Job: the upright of a pick-and-place head. It stands on a carriage that travels 80 mm, and carries a lifting air slide. Two per machine, 24 a year.

Heights are from the carriage's top; depths from the part's mid-plane.
- Carriage: 10 mm thick, with Ø4.5 holes at ±12 across, on the mid-plane.
- Lift slide, in front: 36 wide, from 11 to 88 high, with M4 threads on the centreline at 27.5 and 71.5.
- Guide plate: lies on the part's top at 109, fixed by screws at ±12 on the mid-plane.
- Tube stay, behind: centred at 93, with M4 threads at ±12.
- A Ø10 tube runs upright behind, its axis 14 from the mid-plane.

The head travels in a 54 mm wide slot; leave 5 mm each side. If the tool strikes something, 58 mm below the carriage's top, the carriage's drive pushes with 140 N along the depth.

Everything here bolts to one flat upright, so I mill a plain plate from 6061 aluminium, 109 high, 40 wide and 8 thick, and anodise it. The width leaves 7 mm each side in the slot.

The lift slide's screws come from behind. Their heads are sunk 4.5 mm, which keeps them out of the 5 mm gap to the tube. The stay's two screws come from the front at 93, just above the slide's end.

Foot and top each have two M4 threads, 12 deep, in the middle of the 8 mm edge. The top ones are drilled until they just touch the stay's holes; the screws themselves stay apart.

A blocked tool bends the foot with 140 × 58 = 8.1 N·m. Over the 4 mm from screw to edge that is 2,030 N, or 1,015 N a screw. At the lower slide screw the counterbore leaves 32 mm of full width, which sees 140 × 86 / 341 = 35 MPa.

CAD program (build123d, mm):

```python
"""Back plate."""

from build123d import *

UP = (0, 0, 1)
DOWN = (0, 0, -1)
EAST = (1, 0, 0)
WEST = (-1, 0, 0)
PITCH = {3: 0.5, 4: 0.7, 5: 0.8, 6: 1, 8: 1.25, 10: 1.5, 16: 2}
CLEARANCE = {3: 3.4, 4: 4.5, 5: 5.5, 6: 6.6, 8: 9, 10: 11}
COUNTERBORE = {4: (8, 4.5), 5: (10, 5.5), 6: (11, 6.5), 8: (15, 8.5)}  # diameter and depth for ISO 4762 heads


def grid(xs, ys):
    return [(x, y) for x in xs for y in ys]


def both(size):
    return (-size, size)


def shifted(points, by):
    return [(x + by[0], y + by[1]) for x, y in points]


def level(points, z):
    return [(x, y, z) for x, y in points]


DECK = 720
DECK_BAR_H = 10
BED = DECK + DECK_BAR_H
PLATE_T = 15
PLATE_TOP = BED + PLATE_T
RISER_H = 125
LID_T = 20
LID_Z = PLATE_TOP + RISER_H
LID_TOP = LID_Z + LID_T
INDEXER_H = 80
DIAL_Z = LID_TOP + INDEXER_H
STAR_Z = DIAL_Z + 155
TRANSFER = (40, 22, 55, 10, 80)
LIFT = (36, 20, 40, 6, 25)
SLIDE_TABLE_T = 12
TABLE_BOLTS = grid([0], both(12))
SLIDE_BOLTS = grid(both(22), [0])
BACK_PLATE_T = 8
BACK_PLATE_W = 40
CARRIAGE_TOP = STAR_Z - TRANSFER[1] - SLIDE_TABLE_T
TOOL_Z = STAR_Z + 3
GUIDE_Z = STAR_Z + 75
LIFT_Z = TOOL_Z + LIFT[4] / 2
STAY_Z, STAY_T = GUIDE_Z - 20, 8


def facing(origin, way, along=None):
    """A place whose +Z points along way."""
    return Plane(origin, x_dir=along, z_dir=way).location


def block(xs, ys, zs, mode=Mode.ADD):
    with Locations((sum(xs) / 2, sum(ys) / 2, sum(zs) / 2)):
        Box(abs(xs[1] - xs[0]), abs(ys[1] - ys[0]), abs(zs[1] - zs[0]), mode=mode)


def holes(points, way, d, depth):
    """Holes into a face that looks along way."""
    if points:
        with Locations(*[facing(p, way) for p in points]):
            Cylinder(d / 2, depth, align=(Align.CENTER, Align.CENTER, Align.MAX), mode=Mode.SUBTRACT)


def blind_threads(points, way, m, depth):
    holes(points, way, m, depth)
    holes(points, way, m - PITCH[m], depth + 3 * PITCH[m])


def counterbored(points, way, m, depth):
    holes(points, way, CLEARANCE[m], depth)
    holes(points, way, *COUNTERBORE[m])


def back_plate(height):
    """Stands along X on the carriage; the lift slide is on its +Z face."""
    block((0, height), both(BACK_PLATE_W / 2), both(BACK_PLATE_T / 2))
    counterbored(level(shifted(SLIDE_BOLTS, (LIFT_Z - CARRIAGE_TOP, 0)), -BACK_PLATE_T / 2), DOWN, 4, BACK_PLATE_T)
    blind_threads([(0, y, 0) for _, y in TABLE_BOLTS], WEST, 4, 12)


height = GUIDE_Z - CARRIAGE_TOP
with BuildPart() as back:
    back_plate(height)
    holes(level(shifted(TABLE_BOLTS, (STAY_Z + STAY_T / 2 - CARRIAGE_TOP, 0)), BACK_PLATE_T / 2), UP, CLEARANCE[4], BACK_PLATE_T)
    blind_threads([(height, y, 0) for _, y in TABLE_BOLTS], EAST, 4, 12)

result = back.part
```
